- Keeps room light out of a chamber in which single photons are counted, all round its lid.
- Datum: x from the chamber's middle, y from the housing's front, z from the bench.
- Front and rear walls: flat tops at z 98, from y 8 to 16 and from y 380 to 388.
- Side walls: inner faces at x ±171.5, each with a ledge 3 mm wide at z 98.
- Lid: 2 mm steel sheet, underside at z 100, held by three screws along each side only, none along front or rear. It must not be pushed up between them.
- The lid comes off for repairs, a few times in the instrument's life.
- Dry, 15 to 40 °C.
- 200 a year.

With screws only along two sides, the lid can't press hard on a seal, so softness matters more than anything. I choose open-cell foam that needs 4 kPa at 40% squeeze, self-adhesive, laser-cut from sheet.

It is 3 mm thick in a 2 mm gap, squeezed by a third. That takes up a few tenths of bow in the lid. The frame covers about 8,500 mm², so it pushes back with 34 N at most.

The foam is a single closed frame, 349 x 380 mm outside. Four strips would waste less sheet but leave four butt joints, each a path for light. Front and rear bands are 8 mm wide, the full thickness of those walls. The side bands are 4 mm: 3 on the ledge, and 1 overhanging inward. The corners have a 1 mm radius.

The model, in CadQuery:

```python
"""Deck gasket. x and y are the chamber's; z = 0 is the foam's underside, 98 above the bench."""

import cadquery as cq

WIDTH = 372
DEPTH = 390
SHEET = 2
HALF = WIDTH / 2
INNER, REAR_Y = HALF - SHEET, DEPTH - SHEET
HOUSING_PLAY = 0.5  # a side, for the coat and two bends' scatter
CHASSIS = INNER - HOUSING_PLAY
SIDE_T = 12
END_T = 8
FRONT_WALL_Y = 8
CHAMBER_FRONT = FRONT_WALL_Y + END_T
CHAMBER_REAR = REAR_Y - END_T
REBATE = 3
DECK_FOAM = 3


def span(u0, u1, v0, v1):
    """A rectangle by its edges."""
    return (
        cq.Workplane("XY")
        .center((u0 + u1) / 2, (v0 + v1) / 2)
        .rect(abs(u1 - u0), abs(v1 - v0))
    )


inside = CHASSIS - SIDE_T
opening = (
    span(1 - inside, inside - 1, CHAMBER_FRONT, CHAMBER_REAR)
    .extrude(DECK_FOAM)
    .edges("|Z")
    .fillet(1)
)
gasket = (
    span(-inside - REBATE, inside + REBATE, FRONT_WALL_Y, REAR_Y)
    .extrude(DECK_FOAM)
    .edges("|Z")
    .fillet(1)
    .cut(opening)
)

result = gasket
```
